- Holds a small engraved vernier plate level with a turning dial.
- It mounts on a fixed guard ring, 109.5 mm in outside radius. Datum: the ring's lower edge, z = 0, and its axis; x points outward through the block's middle.
- The ring has two M4 threads along x, at y ±12 and z 5.5, 7.9 mm deep.
- The plate's underside must lie at z 34.5. The plate is 50 mm wide, with a straight outer edge at x 130, and has M2 screws at x 126.5, y ±15.5 and ±21.5.
- Nothing limits the room outside the ring.
- Load: an accidental knock. Air, 150 °C in a bake.
- 60 needed a year.

The plate needs a stiff seat at a fixed height, so this is a solid block rather than a bent bracket: 50 mm wide, 34.5 mm high and about 20 mm deep at its middle. It is milled from 6061 and anodised.

Its inner face is a saddle of 109.5 mm radius, which seats on the ring over its full width and keeps the block from twisting. Saddle and top are cut in one set-up, because the angle between them decides whether the plate lies level with the dial.

Two M4 screws pass through from outside. Their heads sit in counterbores 8 mm deep, so a 20 mm screw still has nearly 7 mm of thread in the ring, and nothing stands out to catch a sleeve. Four M2 threads in the top, 5 mm deep, take the plate's screws.

The part in FreeCAD (millimetres):

```python
"""Vernier block."""

import FreeCAD as App
import Part
from FreeCAD import Vector
from math import radians, sqrt, tan

# thread diameter, length, depth of the thread in a blind hole
VERNIER_SCREW, PLATE_SCREW = {"d": 4, "length": 20}, {"d": 2, "length": 6, "tapped": 5}
PITCH = {2: 0.4, 2.5: 0.45, 3: 0.5, 4: 0.7, 5: 0.8, 6: 1, 8: 1.25, 10: 1.5}
TAP_DRILL = {2: 1.6, 2.5: 2.05, 3: 2.5, 4: 3.3, 5: 4.2, 6: 5, 8: 6.8, 10: 8.5}
CLEAR = {2: 2.4, 2.5: 2.9, 3: 3.4, 4: 4.5, 8: 8.4}
COUNTERBORE = {3: 6, 4: 8, 8: 14}
DRILL_POINT = 140
DIAL_H = 55.5
GUARD_D = 219
GUARD_H = 21
VERNIER_X = 130
VERNIER_W = 50
PLATE_SCREW_IN, PLATE_SCREW_YS = 3.5, (-21.5, -15.5, 15.5, 21.5)
VERNIER_SCREW_Y, VERNIER_SCREW_H, VERNIER_SCREW_SUNK = 12, 26.5, 8
DOWN = Vector(0, 0, -1)
INWARD = Vector(-1, 0, 0)


def drilled(d, depth):
    """A blind hole with its drill point, down from z = 0."""
    hole = Part.makeCylinder(d / 2, depth, Vector(0, 0, 0), DOWN)
    point = Part.makeCone(d / 2, 0, d / 2 / tan(radians(DRILL_POINT / 2)), Vector(0, 0, -depth), DOWN)
    return hole.fuse(point)


def tapped(screw):
    """A blind tapped hole, drilled two pitches deeper than its thread."""
    d, depth = screw["d"], screw["tapped"]
    thread = Part.makeCylinder(d / 2, depth, Vector(0, 0, 0), DOWN)
    return thread.fuse(drilled(TAP_DRILL[d], depth + 2 * PITCH[d])).removeSplitter()


def counterbored(screw, depth):
    """A counterbored through hole, inward from x = 0."""
    hole = Part.makeCylinder(CLEAR[screw["d"]] / 2, VERNIER_X, Vector(0, 0, 0), INWARD)
    bore = Part.makeCylinder(COUNTERBORE[screw["d"]] / 2, depth, Vector(0, 0, 0), INWARD)
    return hole.fuse(bore).removeSplitter()


def vernier_outline(radius):
    """From the outer edge on x = 0, which lies 130 from the guard ring's axis, inward to a circle about that axis."""
    y = VERNIER_W / 2
    x = -VERNIER_X + sqrt(radius**2 - y**2)
    sides = Part.makePolygon([Vector(x, -y, 0), Vector(0, -y, 0), Vector(0, y, 0), Vector(x, y, 0)])
    arc = Part.Arc(Vector(x, y, 0), Vector(radius - VERNIER_X, 0, 0), Vector(x, -y, 0))
    return Part.Face(Part.Wire(sides.Edges + [arc.toShape()]))


tall = DIAL_H - GUARD_H
block = vernier_outline(GUARD_D / 2).extrude(Vector(0, 0, tall))
for y in PLATE_SCREW_YS:
    block = block.cut(tapped(PLATE_SCREW).translated(Vector(-PLATE_SCREW_IN, y, tall)))
for side in (-1, 1):  # screws into the guard ring
    hole = counterbored(VERNIER_SCREW, VERNIER_SCREW_SUNK)
    block = block.cut(hole.translated(Vector(0, side * VERNIER_SCREW_Y, VERNIER_SCREW_H - GUARD_H)))

result = block
Part.show(result)
```
